Ten rows of telephone terminals plug onto a carrier that hangs on a frame upright. Sizes in mm from the middle of the carrier's rear face: x right, y up, z forward.
- Rows every 17, y -76 to 77. At each end: a shoulder at z 21, x 66.8 to 71.1, and a spring latch with its outer face at x 69.1. Its barb is 0.7 high, 8 tall and 3 long, with the holding face at z 10.5.
- Upright 34 wide; M6 bolts at z -22, y ±49 on its right, y 0 on its left. The carrier must lift off slackened bolts, with 25 free above.
- Alternative fixing: M5 screws from behind, 55 × 158.
- Side covers, 142.6 apart inside, on Ø7.1 clinched standoffs at (±54, ±50).
- M6 jacks at (51.5, ±75); M8 earth sockets at (-51.5, ±75), bonded to the carrier.
- Ten earth tails at x -42.5, y -73 to 80, soldered from behind.
- Load: 75 N rearward at up to x ±64, any row.
- 20,000 a year, indoors.

The carrier must be stiff, conductive and free of rust on its cut edges, so it is 1.9 mm stainless 304 from a progressive die, tumbled but not plated.

Flanges 21 mm deep stiffen the plate and meet the rows' shoulders with their front edges. Windows of 3.2 × 8.4 mm take the latch barbs with 0.2 mm to spare. At 142.2 mm overall, the plate fits between the side covers.

The three lugs are bent out of the plate itself, which saves welding; each leaves a window 35 mm high. Relief slots end the bends. The lugs stand 34.5 mm apart, because at 34 mm, the upright's own width, they would have no play for hanging the carrier or lifting it off. The bolts draw in the 0.25 mm on each side. The lugs' 6.6 mm slots open downward, so the carrier rises 14.5 + 3 = 17.5 mm to clear a bolt. The slotted section is the weakest under a push at a row's end and must be tested.

Sheet alone is thin for an M5 thread, so drawn collars add 1.2 mm and give 3.1 mm of it. Holes of 6 mm behind the earth tails let a soldering iron through.

CAD program (CadQuery, mm):

```python
"""Back mount."""

import cadquery as cq

ROWS = 10
ROW_PITCH = 17
FIRST_ROW = 11
PLAY = 0.2
ROW_Z = [FIRST_ROW + ROW_PITCH * k for k in reversed(range(ROWS))]
BOND_X = -42.5
BOND_Z = 3
LATCH_H = 8
LATCH_Y = 109.5
LATCH_L = 3
LATCH_PLAY = 0.25
SIDE_X = 70.3
FAN_H = 174
FAN_OUT = SIDE_X + 3
FAN_T = 2
MOUNT_Y, MOUNT_T, MOUNT_R, MOUNT_H = 120, 1.9, 2, 170  # thickness chosen for the push at a row's end, which is still to be tested
MOUNT_W, FLANGE_D = 2 * (FAN_OUT - FAN_T - PLAY), 21
WINDOW_H, WINDOW_X, WINDOW_R, WINDOW_PITCH = 35, 29, 5, 49
LUG_X, LUG_W, LUG_L, LUG_R, RELIEF_X = 17.25, 29, 45, 3, 23  # 0.25 of play on each side of the upright, which is 34 wide
HOOK_SLOT, HOOK_SLOT_AT = 6.6, 22  # hangs on M6 bolts of the frame
BEAD, BEAD_H, BEAD_AT = (2.4, 2.4), 0.6, (25, 6)  # the darts lie beside the bends, not in them
LUGS = [(1, WINDOW_PITCH), (-1, 0), (1, -WINDOW_PITCH)]
BEADS = [(side * BEAD_AT[0], y + k * BEAD_AT[1]) for side, y in LUGS for k in (-1, 1)]
FIX_D, FIX_AT, COLLAR_H = 5, (27.5, 79), 1.2  # tapped M5 in drawn collars
SCREW_AT = (54, 50)
STANDOFF_D = 7.1
JACK_AT = (51.5, 75)
JACK_D = 6
SOCKET_D = 8
LATCH_WINDOW = (LATCH_L + PLAY, LATCH_H + 2 * PLAY)
LATCH_WINDOW_Z = MOUNT_Y - LATCH_Y + LATCH_PLAY - LATCH_WINDOW[0] / 2
MOUNT_ROWS = [z - FAN_H / 2 for z in ROW_Z]
BONDS = [(BOND_X, y + BOND_Z) for y in MOUNT_ROWS]
IRON_D = 6  # holes for the soldering iron, under a side cover


def corners(x, y):
    return [(sx * x, sy * y) for sx in (-1, 1) for sy in (1, -1)]


t, outer_r, root = MOUNT_T, MOUNT_R + MOUNT_T, LUG_X + MOUNT_T + MOUNT_R
inside = (
    cq.Workplane("XY", origin=(0, 0, t))
    .box(MOUNT_W - 2 * t, 2 * MOUNT_H, 2 * FLANGE_D, centered=(True, True, False))
    .edges("|Y and <Z")
    .fillet(MOUNT_R)
)
mount = (
    cq.Workplane("XY")
    .box(MOUNT_W, MOUNT_H, FLANGE_D, centered=(True, True, False))
    .edges("|Y and <Z")
    .fillet(outer_r)
    .cut(inside)
)

# windows for the rows' latches
mount = mount.cut(
    cq.Workplane("YZ")
    .pushPoints([(y, LATCH_WINDOW_Z) for y in MOUNT_ROWS])
    .rect(LATCH_WINDOW[1], LATCH_WINDOW[0])
    .extrude(MOUNT_W, both=True)
)

# a lug is bent out of each window
relief = (WINDOW_H - LUG_W) / 2
reliefs = (
    cq.Workplane("XY")
    .pushPoints([(RELIEF_X - 2 * relief, side * (LUG_W + relief) / 2) for side in (-1, 1)])
    .slot2D(4 * relief, relief)
    .extrude(t)
)
window = (
    cq.Workplane("XY", origin=(-WINDOW_X, 0, 0))
    .box(WINDOW_X + root, WINDOW_H, t, centered=(False, True, False))
    .edges("|Z and <X")
    .fillet(WINDOW_R)
    .union(reliefs)
)
hook_slot = (
    cq.Workplane("YZ", origin=(LUG_X, 0, 0))
    .center((HOOK_SLOT - LUG_W) / 2, -HOOK_SLOT_AT)
    .slot2D(LUG_W, HOOK_SLOT)
    .extrude(t)
)
bend = (
    cq.Workplane("XY", origin=(root, 0, -MOUNT_R))
    .moveTo(-MOUNT_R - t / 2, 0)
    .rect(t, LUG_W)
    .revolve(90, (0, 0, 0), (0, 1, 0))
)
lug = (
    cq.Workplane("YZ", origin=(LUG_X, 0, 0))
    .center(0, -(LUG_L + MOUNT_R) / 2)
    .rect(LUG_W, LUG_L - MOUNT_R)
    .extrude(t)
    .edges("|X and <Z")
    .fillet(LUG_R)
    .cut(hook_slot)
    .union(bend)
)
for side, y in LUGS:
    opening = window if side > 0 else window.mirror("YZ")
    blade = lug if side > 0 else lug.mirror("YZ")
    mount = mount.cut(opening.translate((0, y, 0))).union(blade.translate((0, y, 0)))

# darts, pressed down from the inside
dart = (
    cq.Workplane("YX")
    .rect(BEAD[1] + 2 * BEAD_H, BEAD[0] + 2 * BEAD_H)
    .extrude(BEAD_H, taper=45)
)
darts = cq.Workplane("XY").pushPoints(BEADS).eachpoint(lambda loc: dart.val().moved(loc))
mount = mount.union(darts).cut(darts.translate((0, 0, t)))

collars = (
    cq.Workplane("XY", origin=(0, 0, t))
    .pushPoints(corners(*FIX_AT))
    .circle((FIX_D + t) / 2)
    .extrude(COLLAR_H)
)
holes = (
    cq.Workplane("XY")
    .pushPoints(corners(*SCREW_AT))
    .circle(STANDOFF_D / 2)
    .pushPoints(BONDS)
    .circle(IRON_D / 2)
    .pushPoints(corners(*FIX_AT))
    .circle(FIX_D / 2)
    .pushPoints([(x, y) for x, y in corners(*JACK_AT) if x > 0])
    .circle(JACK_D / 2 + PLAY)
    .pushPoints([(x, y) for x, y in corners(*JACK_AT) if x < 0])
    .circle(SOCKET_D / 2 + PLAY)
    .extrude(t + COLLAR_H)
)
mount = mount.union(collars).cut(holes)

result = mount
```
